A ball server's striker needs a rod that ties its front tip to a stop at the rear. Take the striking face at rest as zero and measure rearward.

- The tip has a central boss, 4.6 mm thick, ending at 11 mm. It has a 1.8 mm pilot hole, 9 mm deep, for a 2.2 x 9.5 mm screw with a 4.2 mm head.
- A coil spring of 8.6 mm inside diameter surrounds the rod up to 45 mm.
- A fixed bush follows from 45 to 47 mm, with an 8.1 mm bore; the rod slides 21 mm through it.
- A rubber washer, 2 mm thick, 13.8 mm outside and 7.5 mm inside, sits behind the bush and must travel with the rod.
- The room behind the bush is 14.3 mm across.
- The spring releases 86 mJ a shot. With no ball in place, the stop takes nearly all of it.

Make it light, since its mass takes speed from the ball. 50,000 a year.

Light and tough, and sliding in a plain bush: that points to moulded acetal, and to a tube instead of a solid rod. The wall is about 1.2 mm throughout.

The rod tapers from 7.7 mm at the head to 6.9 mm at the front. It passes the 8.1 mm bush freely and fills most of the spring's inside, which keeps the spring from buckling. At the head it is 0.2 mm thicker than the washer's bore, so the washer stays on it.

The head is 13.8 mm across and 2 mm thick, the same width as the washer, so the whole ring of rubber takes the blow. If the rubber gives 0.6 mm, a shot with no ball peaks at 2 x 86 / 0.6, or about 290 N, which bends the head's root to nearly 30 MPa; a sharp corner can more than double that, close to acetal's 65 MPa, and repeated blows can crack it. So the head meets the rod in a 0.5 mm radius, a quarter of the head's thickness, which raises the stress only about 1.5 times, to 45 MPa. The washer's soft edge gives way to it.

At the front a 2 mm floor closes the tube, with a 2.5 mm hole. A recess 1 mm deep centres the tip's boss. The screw goes in from the rear through the hollow, which is at least 4.5 mm wide for its 4.2 mm head, and bites 7.5 mm into the boss. The same long core makes the hollow and saves the weight.

The model, in CadQuery:

```python
"""Plunger."""

import math
import cadquery as cq

DRAFT = 0.6  # degrees, on the rod and its hollow
TAPER = math.tan(math.radians(DRAFT))
STROKE, OVERTRAVEL = 20, 1
TIP_L = 24
TIP_BOSS = 11
GUIDE_L = TIP_L + STROKE + OVERTRAVEL
BUSH_T = 2
ROD_R = 3.85
HEAD_R = 6.9
HEAD_T = 2
HEAD_ROOT = 0.5  # fillet between head and rod, against cracks
WASHER_T = 2
SMALL = (2.2, 1.8, 2.5)


def turned(*points):
    """A solid of revolution about z through points (r, z)."""
    return cq.Workplane("XZ").polyline(points).close().revolve(360, (0, 0, 0), (0, 1, 0))


def peg(radius, tip, root):
    """A drafted post of that radius at its tip."""
    return turned((0, tip), (radius, tip), (radius + TAPER * abs(root - tip), root), (0, root))


def bore(diameter, mouth, bottom, lead_in=0.3):
    """A cored hole with a lead-in at its mouth."""
    r = diameter / 2
    return turned((0, mouth), (r + lead_in, mouth), (r, mouth + math.copysign(lead_in, bottom - mouth)), (r, bottom), (0, bottom))


HEAD_AT = GUIDE_L + BUSH_T + WASHER_T

result = (
    peg(ROD_R - TAPER * (HEAD_AT - TIP_BOSS + 1), TIP_BOSS - 1, HEAD_AT)
    .union(cq.Workplane("XY", origin=(0, 0, HEAD_AT)).circle(HEAD_R).extrude(HEAD_T))
    # Of the circles, only the rod's front end is smaller than the head's root
    .edges("%CIRCLE")
    .edges(cq.selectors.RadiusNthSelector(1))
    .fillet(HEAD_ROOT)
    .cut(peg(2.25, TIP_BOSS + 2, HEAD_AT + HEAD_T))
    .cut(bore(4.8, TIP_BOSS - 1, TIP_BOSS, 0.1))
    .cut(bore(SMALL[2], TIP_BOSS + 2, TIP_BOSS))
)
```
